Please design the left front leg of a miniature chair that is displayed indoors. It stands on the floor and ends under the seat.

Take the datum on the leg's upright centre line for x (positive towards the chair's middle), on its front face for y (positive rearwards) and at the floor under that face for z. The chair slopes back, so the floor rises 1.5° rearwards in these axes. The seat's flat underside is at z 35 and is glued on.

Four rails, each 1 mm thick, end inside the leg and need at least 1 mm of bite:
- from the inner side, centred on y 1.2 and ending at x 0.62: one 3.8 high at z 33.1, one 2.1 high at z 22.6;
- from behind, centred on x −0.1 and ending at y 2.3: one 3.8 high at z 33.1, one 2.1 high at z 19.

The leg takes 10 N from above, and 6 N fore and aft through the lower rear rail. Yearly need: 24.

Where the rails end settles the section. With 1 mm of bite wanted on both sides, a 3.4 mm square gives 1.1 mm at each. It also leaves 0.67 mm of wood in front of the inner pockets and 0.6 mm between the two upper ones.

Oak strip is sawn to length and mortised from two sides. The pockets have 0.05 mm of play for glue and R0.2 corners, which a small drill clears. The upper pair breaks through the top, where the seat covers it.

The fore-and-aft load is the harder one. At the foot of the upper pockets, 6 N × 12.2 mm = 73 N·mm acts on about 4.7 mm³, or 16 N/mm²; oak bears about 90. The 10 N from above adds about 1 N/mm².

The long edges are rounded 0.4 mm, and the foot is cut 1.5° off square to stand flat.

The model, in OpenSCAD:

```openscad
// Left front leg.

$fn = 96;

TIP = 1.5;  // the feet are cut so that frame and seat slope back
LEG = 3.4;
LEG_H = 35;
BACK_R = 61;  // radius of the arc on which the chair's two back posts stand; each front leg is in line with one
TOE = 14.5;  // half angle of that arc
EASE = 0.4;
STRIP_T = 1;
APRON_H = 3.8;
STRETCHER_H = 2.1;
FRONT_IN = 1.2;  // middle of the front rails, behind the fronts of the legs
SIDE_OUT = 0.1;  // middle of the side rails, outside the leg's centre line, to suit their mortises in the back posts
FRONT_STRETCHER_Z = 22.6;
SIDE_STRETCHER_Z = 19;
LEG_MORTISE_D = 1.1;  // a rail stands on the floor of its mortise
PLAY = 0.05;  // room for glue in every joint
CORNER_R = 0.2;
APRON_Z = LEG_H - APRON_H / 2;
LEG_X = BACK_R * sin(TOE);
FRONT_L = round(10 * (2 * (LEG_X + LEG_MORTISE_D) - LEG)) / 10;
eps = 0.01;

module rounded_rect(size, r) {
    offset(r = r)
        square([size[0] - 2 * r, size[1] - 2 * r], center = true);
}

// The wood that the mortises take away, for an apron and a stretcher; floors at x = 0, open towards +x.
module hollows(stretcher_z) {
    for (rail = [[APRON_Z, APRON_H], [stretcher_z, STRETCHER_H]])
        translate([0, 0, rail[0]])
            rotate([90, 0, 90])
                linear_extrude(height = 2 * LEG_MORTISE_D)
                    rounded_rect([STRIP_T + PLAY, rail[1] + PLAY], CORNER_R);
}

side = -1;

// In the inner face, and in the rear face; those of the aprons are open at the top, under the seat.
module inner() {
    translate([LEG_X - FRONT_L / 2, FRONT_IN, 0])
        hollows(FRONT_STRETCHER_Z);
}

module rear() {
    translate([side * SIDE_OUT, LEG - LEG_MORTISE_D, 0])
        rotate([0, 0, 90])
            hollows(SIDE_STRETCHER_Z);
}

// The wood below the sloping foot
rise = LEG * tan(TIP);
module foot() {
    rotate([90, 0, 90])
        linear_extrude(height = 2 * LEG, center = true)
            polygon([[-LEG, -rise], [2 * LEG, -rise], [2 * LEG, 2 * rise]]);
}

module leg() {
    difference() {
        translate([0, LEG / 2, -eps])
            linear_extrude(height = LEG_H + eps)
                rounded_rect([LEG, LEG], EASE);
        foot();
        inner();
        rear();
    }
}

leg();
```
